On a workholder heated to 220 °C, this bracket carries the lever that opens the work clamp, and a knob below it, so that thumb and finger pinch the two together. In mm from the centre of the hot plate's top (x to the operator, z up), it is held 3 off a round heat shield of 59 radius by M3 screws from inside, at ±9° and z -21, and stands in the 30 wide gap of a guard ring, 67 to 74 in radius, z -28 to -3, which should draw off its heat. The lever is 12 wide, turns 15° on a 3 mm pin along y at (68,0,-16), and has its underside 3.5 below the pin; a 7.2 mm spring standing at (84,0,-34) presses it with 4 to 7 N, and the lower knob hangs there on an M3 screw. Yearly need: 300.

The bracket stays warm and holds a pivot, so I mill it from 303 stainless, which neither softens nor corrodes there.

It is 29.9 mm wide and spans the ring's gap with 0.05 mm each side, close enough to pass heat into the ring. Its back is a hollow of 62.08 mm radius that matches the shield and its spacers. The M3 threads are 7 mm deep and blind, so the front stays plain.

A slot 12.2 mm wide takes the lever between cheeks almost 9 mm thick. The pin's hole is reamed to 2.98 mm through both and grips it. The slot's floor lies 5 mm below the pin, 1.5 mm under the resting lever, and stops it at the end of its swing.

A tab reaches out under the spring, with a pocket 7.5 mm wide that keeps it in place and a 3.4 mm hole for the lower knob's screw.

The part in OpenSCAD (millimetres):

```openscad
// Thumb bracket.

$fn = 96;
eps = 0.01;

// M3 screws
SCREW_D = 3;
PITCH = 0.5;
CLEAR = 3.4;

PRESS = 0.02;
PLATE_D = 94;
SHIELD_D = 118;
GUARD_GAP = 15;
SLIDE_PLAY = 0.1;
THUMB_X = 68;
THUMB_Z = -16;
THUMB_W = 12;
THUMB_KNOB = [84, 0, -15.5];
THUMB_T = 4;
THUMB_SPRING_D = 7.2;
THUMB_SPRING_L = 14.5;
THUMB_SPRING = THUMB_KNOB - [0, 0, THUMB_T + THUMB_SPRING_L];
THUMB_SEAT_ANGLE = 9;
THUMB_SEAT_Z = -21;
THUMB_STANDOFF = 3;
THUMB_TAP = 7;
THUMB_TAB = 2;

THUMB_CHEEK = 73.1;
THUMB_STOP = -21;
THUMB_BACK = SHIELD_D / 2 + THUMB_STANDOFF + 0.08;
THUMB_WAY = THUMB_W / 2 + SLIDE_PLAY;

x = THUMB_SPRING[0];
floor_z = THUMB_SPRING[2];
half = GUARD_GAP - SLIDE_PLAY / 2;

TAB_END = x + 6;
TAB_HALF = 6;
TAB_R = 4;


module block(xs, ys, zs) {
    translate([xs[0], ys[0], zs[0]])
        cube([xs[1] - xs[0], ys[1] - ys[0], zs[1] - zs[0]]);
}

module bore(d, z0, z1) {
    translate([0, 0, z0])
        cylinder(d = d, h = z1 - z0);
}

// Blind tapped hole, drilled three pitches past the thread.
module tap(d, depth) {
    bore(d, -depth, 0.5);
    bore(d - PITCH, -depth - 3 * PITCH, 0);
}

// Plate that narrows toward a tab with two rounded corners.
module tab_outline() {
    turn = atan2(TAB_END - THUMB_CHEEK, half - TAB_HALF);
    corner_y = TAB_HALF - TAB_R * tan(turn / 2);
    hull() {
        translate([PLATE_D / 2, -half])
            square([THUMB_CHEEK - PLATE_D / 2, 2 * half]);
        for (s = [-1, 1])
            translate([TAB_END - TAB_R, s * corner_y])
                circle(TAB_R);
    }
}


difference() {
    union() {
        translate([0, 0, floor_z - THUMB_TAB])
            linear_extrude(THUMB_TAB + 1.5)
                tab_outline();
        block([PLATE_D / 2, THUMB_CHEEK], [-half, half], [floor_z, THUMB_Z + 4]);
    }

    // Back, curved around the shield
    bore(2 * THUMB_BACK, floor_z - THUMB_TAB - eps, 0, $fn = 360);

    // Way for the thumb lever
    block([0, x], [-THUMB_WAY, THUMB_WAY], [THUMB_STOP, 0]);

    // Pivot pin
    translate([THUMB_X, 0, THUMB_Z])
        rotate([90, 0, 0])
            bore(3 - PRESS, -half - eps, half + eps);

    // Spring seat and its screw
    translate(THUMB_SPRING) {
        bore(THUMB_SPRING_D + 0.3, 0, 2);
        bore(CLEAR, -THUMB_TAB - eps, eps);
    }

    // Mounting screws, from the back
    for (s = [-1, 1])
        translate([0, 0, THUMB_SEAT_Z])
            rotate([0, 0, s * THUMB_SEAT_ANGLE])
                translate([THUMB_BACK, 0, 0])
                    rotate([0, -90, 0])
                        tap(SCREW_D, THUMB_TAP);
}
```
